- This part is the hub of a rocking beam that carries a wheel and a caster of an AGV. It swings ±2.3° on a fixed 20 mm pin.
- Datum: outer face of the web that holds the pin; distances run outboard.
- Beam: steel plate from 4 to 16 mm, joined rigidly to this part. Its hole is cut to suit, up to 50 mm.
- A lug's face stands at 67.4 mm and may be 2 mm nearer.
- Bearings: two flanged sintered bushes, 20 bore, 24 outside, 16 long with the flange, which is 28 x 2.
- The pin's shoulders are made to suit this part, with 0.4 mm of end play.
- Load: 1.5 kN vertical, acting at 35 mm.
- No regular greasing. Indoors, dusty.
- Quantity: 400 a year.

The load acts 19 mm outboard of the beam, so a hub as short as the plate would rock on its pin. This one is 60 mm long, from 2.2 to 62.2 mm, and puts a bush on each side of the load line.

The bush centres are 48 mm apart. The outer one takes 1.5 x 27/48 = 0.84 kN, or 2.6 MPa over 20 x 16 mm. Over both flanges the length is 64 mm, which still clears the lug if that stands 2 mm too near.

It is turned from S235 bar, which welds readily to the beam. The outside is 40 mm, leaving an 8 mm wall round the 24 mm bore. The bore is reamed after welding, since the weld pulls it out of round, and 0.5 mm lead-ins start the bushes straight.

CAD program (CadQuery, mm):

```python
"""Pivot boss. Welded in the rocking beam. Its two bushes stand either side of the line through wheel and caster, and bear up to 2.6 MPa at the rated load.
z runs outboard; z = 0 is the inboard end, 2.2 from the web's outer face."""

import cadquery as cq

BUSH_D = 24
BOSS_D = 40
BOSS_L = 60


def ring_profile(bore, d, length, lead_in=0.5):
    outside = [(bore / 2 + lead_in, 0), (d / 2 - 0.5, 0), (d / 2, 0.5), (d / 2, length - 0.5), (d / 2 - 0.5, length), (bore / 2 + lead_in, length)]
    return outside + ([(bore / 2, length - lead_in), (bore / 2, lead_in)] if lead_in else [])


profile = ring_profile(BUSH_D, BOSS_D, BOSS_L)

result = cq.Workplane("XZ").polyline(profile).close().revolve(360, (0, 0), (0, 1))
```
